A parcel hangs under a drone by a steel ring, 12 mm outside and of 2 mm wire, in a slot 2.5 mm wide. This bolt passes through the ring's eye and withdraws to drop it.

Taking the ring's centre as datum, a 2 mm servo pin drives the bolt along its length from 25.6 mm (shut) to 34.6 (open), and strays 1.3 mm to either side on the way. The guide near the servo is 3.5 mm wide and 2.4 high. The guide at the ring has the same width, but its floor lies 2.4 mm lower and supports the bolt on both sides of the slot, which is 3.1 mm wide there. This lower guide runs from 5.6 mm beyond the ring's centre to 17.8 mm on the servo's side, and the upper one starts at 3 mm; a step in the bolt must stay where they overlap. The parcel weighs 5 N, and a jerk may treble that. If the bolt jams, the pin pushes with 28 N. Rain and grit get in. 1,000 a year.

Wet, gritty guides and a thin section call for stainless steel. The outline is flat, so the bolt is laser cut from 2 mm sheet of type 304, then joggled and tumbled smooth.

The shank is 3 mm wide, 0.25 clear on each side. Shut, its tip lies 5 mm beyond the ring's centre; open, 4 mm short of it, well clear of the wire. A 2.4 mm joggle at 35° takes the nose down to the lower guide, with an inside bend of 2 mm, equal to the thickness. A jerk of 15 N across the 3.1 mm gap gives 15 × 3.1/4 = 12 N mm on a section of 2 mm³, about 6 MPa.

The other end widens to a yoke of 9.6 by 6.3 mm. Its cross slot, 5.6 by 2.3, lets the pin stray sideways while driving the bolt straight. At least 2 mm of metal surrounds the slot, enough for the 28 N of a jam. Corners are rounded to 1 mm.

CAD program (FreeCAD, mm):

```python
"""Latch bolt. The origin is the middle of the yoke's slot, on the yoke's underside, and z points up. With the bolt shut, the ring's centre lies at y = -25.6."""

import math
import FreeCAD as App
import Part
from FreeCAD import Vector

SERVO_Y = 32
CRANK_R = 9
CRANK_SHUT = -45
YOKE_Y = SERVO_Y + CRANK_R * math.sin(math.radians(CRANK_SHUT))
BOLT_T = 2
BOLT_W = 3
BOLT_TIP = -5
BOLT_R = 1
NOSE_END, NOSE_DROP, JOGGLE_ANGLE, JOGGLE_R = 3.5, 2.4, 35, 2  # the bolt's nose is joggled down to the lower guide
JOGGLE_RUN, JOGGLE_LEAD = NOSE_DROP / math.tan(math.radians(JOGGLE_ANGLE)), (JOGGLE_R + BOLT_T / 2) * math.tan(math.radians(JOGGLE_ANGLE / 2))
YOKE_L, YOKE_W, YOKE_SLOT_L, YOKE_SLOT_W = 9.6, 6.3, 5.6, 2.3

tip, low, lean = BOLT_TIP - YOKE_Y - 1, NOSE_END + JOGGLE_LEAD - YOKE_Y, BOLT_T / 2 * math.tan(math.radians(JOGGLE_ANGLE / 2))

height = BOLT_T + NOSE_DROP
plan = Part.makeBox(YOKE_L, YOKE_W, height, Vector(-YOKE_L / 2, -YOKE_W / 2, -NOSE_DROP))
plan = plan.fuse(Part.makeBox(BOLT_W, YOKE_Y - BOLT_TIP, height, Vector(-BOLT_W / 2, BOLT_TIP - YOKE_Y, -NOSE_DROP)))
plan = plan.removeSplitter()
plan = plan.makeFillet(BOLT_R, [e for e in plan.Edges if e.BoundBox.ZLength > height / 2])

slot_x, slot_r = (YOKE_SLOT_L - YOKE_SLOT_W) / 2, YOKE_SLOT_W / 2
a, b = Vector(-slot_x, -slot_r, -NOSE_DROP), Vector(slot_x, -slot_r, -NOSE_DROP)
c, d = Vector(slot_x, slot_r, -NOSE_DROP), Vector(-slot_x, slot_r, -NOSE_DROP)
slot = Part.Wire([
    Part.LineSegment(a, b).toShape(),
    Part.Arc(b, Vector(slot_x + slot_r, 0, -NOSE_DROP), c).toShape(),
    Part.LineSegment(c, d).toShape(),
    Part.Arc(d, Vector(-slot_x - slot_r, 0, -NOSE_DROP), a).toShape(),
])
plan = plan.cut(Part.Face(slot).extrude(Vector(0, 0, height)))

under = [(low + lean, -NOSE_DROP), (low + JOGGLE_RUN + lean, 0)]
over = [(low + JOGGLE_RUN - lean, BOLT_T), (low - lean, BOLT_T - NOSE_DROP)]
outline = [(tip, -NOSE_DROP), *under, (YOKE_W, 0), (YOKE_W, BOLT_T), *over, (tip, BOLT_T - NOSE_DROP)]
points = [Vector(-YOKE_L, y, z) for y, z in outline]
side = Part.Face(Part.makePolygon(points + points[:1])).extrude(Vector(2 * YOKE_L, 0, 0))
for corner, radius in zip(under + over, (JOGGLE_R + BOLT_T, JOGGLE_R) * 2):
    middle = Vector(0, *corner)
    side = side.makeFillet(radius, [e for e in side.Edges if e.CenterOfMass.distanceToPoint(middle) < 0.001])

result = plan.common(side).removeSplitter()
Part.show(result)
```
